Behind the front of a window air conditioner sits a steel control case, open towards the room. This part closes it and carries the controls. Datum: middle of the cabinet's lower front edge; x right, y outdoors, z up; mm.

- Case: x 82 to 208, z 228 to 298; its sides and floor end at y 3. A lip below the floor, x 150 to 205, z 212 to 228, has its front face at y 1 and M4 threads at z 219.5, x 162 and 193.
- Keypad, 102 x 46, stuck on: centre x 134.3, y -29, z 261.8, facing the room and tilted 9.7° upwards. It shows through a window of about 105.6 x 49.6 in the front.
- Display behind the keypad: lenses within 20.5 x 25.3, centred 5.6 above its middle. Flat tail 47 left of its middle.
- Circuit board: 113 x 63, centre x 145, z 263.5, front face at y 10; screw holes 105 x 55 apart.
- Thermistor: snaps into a 5 mm hole at x 100, z 196, in the inlet air; the evaporator's fins begin at y 10.
- Key presses up to 5 N; mains parts behind.
- 200,000 a year.

Mains parts lie directly behind, so the panel is moulded in flame-retardant ABS (V0). That grade is also stiff enough for key presses at 2 mm thickness.

A flat plate covers the case. From it a hollow nose, about 104 x 48 mm, reaches forward through the front's window with about 1 mm all round. That gap takes up the tolerances between two separately mounted pieces. Its end face lies in the keypad's tilted plane and has a 22 x 27.5 mm opening for the display and a 2 x 14 mm slot for the tail.

Four bosses, 9 mm long, hold the board clear of the plate. A 12 mm wide arm hangs below the plate and puts the thermistor in the air stream.

Two screws hold the lower edge, and two upright ribs, 2 mm deep, bear on the front edges of the case's sides. Nose and bosses all lie along one direction, so the mould opens without slides.

CAD program (FreeCAD, mm):

```python
"""Control panel."""

import math

import FreeCAD as App
import Part
from FreeCAD import Vector

RIB_DRAFT = 0.6
CLEAR = 4.6
KEY_X, KEY_Z, KEY_TILT, KEY_Y = (81.5, 187), (237, 286.5), 9.7, -29
NOSE_GAP = 1  # round the control panel in its window
KEY_PLANE = App.Placement(Vector(sum(KEY_X) / 2, KEY_Y, sum(KEY_Z) / 2),
                          App.Rotation(Vector(1, 0, 0), 90 - KEY_TILT))
CASE_X, CASE_Z, CASE_FRONT, CASE_T = (82, 208), (228, 298), 1, 1
CASE_LIP_X = (150, 205)
CASE_FLANGE = 16
PANEL_SCREWS = [(162, 219.5), (193, 219.5)]
BOARD = (145, 10, 263.5)
BOARD_W = 113
BOARD_H = 63
BOARD_HOLES = [(u * (BOARD_W / 2 - 4), v * (BOARD_H / 2 - 4)) for u in (-1, 1) for v in (-1, 1)]
PANEL_T, SENSOR, SENSOR_D, SENSOR_ARM = 2, (100, 196), 5, 12  # the thermistor stands in the inlet air, clear of the fins


def grown(span, by):
    return span[0] - by, span[1] + by


def pegs(points, d, ys, draft=RIB_DRAFT):
    """Round pegs at x, z, of diameter d at depth ys[0], that narrow by the draft towards ys[1]."""
    length = ys[1] - ys[0]
    tip = d / 2 - length * math.tan(math.radians(draft))
    return [Part.makeCone(d / 2, tip, length, Vector(x, ys[0], z), Vector(0, 1, 0)) for x, z in points]


def drills(points, d, ys):
    """Straight cylinders at x, z, of diameter d, from depth ys[0] to ys[1]."""
    return [Part.makeCylinder(d / 2, ys[1] - ys[0], Vector(x, ys[0], z), Vector(0, 1, 0)) for x, z in points]


def rounded_rect(width, height, radius, z):
    """A centred rectangle with round corners, at height z."""
    u, v = width / 2 - radius, height / 2 - radius
    arcs = [
        Part.makeCircle(radius, Vector(cx, cy, z), Vector(0, 0, 1), 90 * i, 90 * (i + 1))
        for i, (cx, cy) in enumerate([(u, v), (-u, v), (-u, -v), (u, -v)])
    ]
    edges = []
    for i, arc in enumerate(arcs):
        following = arcs[(i + 1) % 4]
        edges += [arc, Part.makeLine(arc.Vertexes[-1].Point, following.Vertexes[0].Point)]
    return Part.Wire(edges)


CASE_FLOOR_Y = CASE_FRONT + 2 * CASE_T


def nose(inset):
    """The part of the control panel that reaches into the front panel's window."""
    xs = grown(KEY_X, 0.3 - NOSE_GAP - inset)
    zs = grown(KEY_Z, 0.3 - NOSE_GAP - inset)
    width, height, radius = xs[1] - xs[0], zs[1] - zs[0], 3.2 - inset
    length = CASE_FRONT + 45
    narrowing = length * math.tan(math.radians(RIB_DRAFT))
    body = Part.makeLoft([
        rounded_rect(width, height, radius, 0),
        rounded_rect(width - 2 * narrowing, height - 2 * narrowing, radius - narrowing, length),
    ], True, True)
    body.Placement = App.Placement(Vector(sum(xs) / 2, CASE_FRONT, sum(zs) / 2),
                                   App.Rotation(Vector(1, 0, 0), 90))
    beyond = Part.makeBox(200, 200, 60, Vector(-100, -100, -inset))
    beyond.Placement = KEY_PLANE
    return body.cut(beyond)


TAIL_SLOT = (-47, 0)  # for the membrane's tail, in the keypad's plane

y = CASE_FRONT
bosses = [(BOARD[0] + u, BOARD[2] + v) for u, v in BOARD_HOLES]
low, lip = CASE_Z[0], CASE_Z[0] - CASE_FLANGE

outline = [(CASE_X[0] - 2, low), (CASE_LIP_X[0], low), (CASE_LIP_X[0], lip),
           (CASE_X[1], lip), (CASE_X[1], CASE_Z[1]), (CASE_X[0] - 2, CASE_Z[1]),
           (CASE_X[0] - 2, low)]
panel = Part.Face(Part.makePolygon([Vector(x, y, z) for x, z in outline])).extrude(Vector(0, -PANEL_T, 0))
panel = panel.cut(drills(PANEL_SCREWS, CLEAR, (y - PANEL_T, y)))

# arm for the thermistor
left, right = SENSOR[0] - SENSOR_ARM / 2, SENSOR[0] + SENSOR_ARM / 2
top_left, top_right = Vector(left, y, low), Vector(right, y, low)
end_left, end_right = Vector(left, y, SENSOR[1]), Vector(right, y, SENSOR[1])
tip = Vector(SENSOR[0], y, SENSOR[1] - SENSOR_ARM / 2)
arm = Part.Face(Part.Wire([
    Part.makeLine(top_left, end_left),
    Part.Arc(end_left, tip, end_right).toShape(),
    Part.makeLine(end_right, top_right),
    Part.makeLine(top_right, top_left),
])).extrude(Vector(0, -PANEL_T, 0))
arm = arm.cut(drills([SENSOR], SENSOR_D, (y - PANEL_T, y)))
panel = panel.fuse(arm).removeSplitter()

panel = panel.fuse(nose(0)).cut(nose(PANEL_T))

# bear on the case's sides
ribs = [
    Part.makeBox(1.6, CASE_FLOOR_Y - y, CASE_Z[1] - CASE_Z[0] - 6, Vector(x - 0.8, y, CASE_Z[0] + 3))
    for x in grown(CASE_X, -0.8)
]
panel = panel.multiFuse(ribs)

panel = panel.multiFuse(pegs(bosses, 6.4, (y, BOARD[1])))
panel = panel.cut(drills(bosses, 2.3, (y - 0.4, BOARD[1])))

for at, size in [((0, 5.5), (22, 27.5)), (TAIL_SLOT, (2, 14))]:
    window = Part.makePlane(size[0], size[1], Vector(at[0] - size[0] / 2, at[1] - size[1] / 2, 1))
    window.Placement = KEY_PLANE
    panel = panel.cut(window.extrude(Vector(0, PANEL_T + 2, 0)))

result = panel.removeSplitter()
Part.show(result)
```
